A drone's battery hangs from a flat plate, 56 mm wide and 3 mm thick, that slides in from the front under the floor plate, which is 70 mm wide. Two rails carry it, one at each edge. From the floor plate's centre line and underside, with x forward from the drone's thrust centre, the M3 screws come down at x = -55, 5 and 65, y = ±31.6, and the sliding plate's top should lie 0.3 mm below the underside. Battery straps reach 24 mm from the centre line, and a stop behind begins at x = -69, with a nose 49.4 mm wide that reaches forward between the rails. Pack and carrier weigh 0.71 kg and may see 5 g; sponge strips add 20 N downward. The plate is put in by hand, in a hurry, many times a day. 400 rails are needed yearly.

The load is small: 35 N at 5 g plus 20 N from the strips, shared by two rails. Wear and easy entry matter more, so I choose 6061-T6, sawn from flat bar, milled and anodised.

The bar is 144 x 10 x 6 mm. A rebate 3.3 mm deep and 3.3 mm wide leaves a 2.7 mm lip, which overlaps the sliding plate by 3 mm and lets it run with 0.3 mm of play at its edge.

For blind entry, the last 8 mm of the rebate opens 1.7 mm down and 3 mm outward. The mouth slopes by 12 degrees, which leaves 1 mm of lip at its very end. At 16 degrees it would open 2.3 mm down but leave only 0.4 mm, which a hard knock could bend, and with a pack pushed in hurriedly many times a day such knocks will come. A load on the corner of a lip of thickness t starts to bend it for good at about 240 MPa x t² / 3: 13 N at 0.4 mm, but 80 N at 1 mm, eleven times the weight of pack and carrier.

I cut the same mouth at both ends and space the three tapped M3 holes evenly about the middle. Turned half round, the piece then fits the other side, and one program makes both.

The model, in FreeCAD:

```python
"""Rail. The left rail, about the middle of its top face; turned round, it is the right one."""

import math
import FreeCAD as App
import Part
from FreeCAD import Vector

M3 = 3
PLATE_T = 3
SOLE, LANDING_T = 2, 4
BATTERY_Z = SOLE + LANDING_T
BATTERY_H = 45
PAD_T, SLIDE_PLAY = 1, 0.3
SLIDE_Z = BATTERY_Z + BATTERY_H + PAD_T
FLOOR_Z = SLIDE_Z + PLATE_T + SLIDE_PLAY
FLOOR_W = 70
SLIDE_W = 56
RAIL_L = 144
RAIL_W = 10
RAIL_H = 6
RAIL_PITCH = 60
RAIL_SCREW_Y = 31.6
MOUTH_L, MOUTH_SLOPE, MOUTH_SPLAY = 8, 12, 20  # each end of a rebate opens 1.7 down and 3 outward, and leaves 1 of lip


def polar(radius, angle):
    return radius * math.cos(math.radians(angle)), radius * math.sin(math.radians(angle))


def rail_mouth(way):
    """The sloping floor of the rebate's front (1) or rear (-1) mouth, from the point where it leaves the wall."""
    return App.Placement(
        Vector(way * (RAIL_L / 2 - MOUTH_L), (SLIDE_W - FLOOR_W + RAIL_W) / 2 + SLIDE_PLAY, SLIDE_Z - FLOOR_Z),
        App.Rotation(Vector(0, 1, 0), way * MOUTH_SLOPE),
    )


middle, (run, splay) = (FLOOR_W - RAIL_W) / 2, polar(2 * MOUTH_L, MOUTH_SPLAY)
rail = Part.makeBox(RAIL_L, RAIL_W, RAIL_H, Vector(-RAIL_L / 2, -RAIL_W / 2, -RAIL_H))

# rebate for the slide plate
rebate_h = PLATE_T + SLIDE_PLAY
wall_y = SLIDE_W / 2 + SLIDE_PLAY - middle
rail = rail.cut(Part.makeBox(RAIL_L, RAIL_W, rebate_h, Vector(-RAIL_L / 2, wall_y - RAIL_W, -rebate_h)))

for way in (-1, 1):
    points = [Vector(0, 0), Vector(0, -RAIL_W), Vector(way * run, -RAIL_W), Vector(way * run, splay)][::way]
    mouth = Part.Face(Part.makePolygon(points + points[:1])).extrude(Vector(0, 0, RAIL_H))
    rail = rail.cut(mouth.transformed(rail_mouth(way).toMatrix()))

for x in (-RAIL_PITCH, 0, RAIL_PITCH):
    rail = rail.cut(Part.makeCylinder(M3 / 2, RAIL_H + 2, Vector(x, RAIL_SCREW_Y - middle, -RAIL_H - 1)))

result = rail.removeSplitter()
Part.show(result)
```
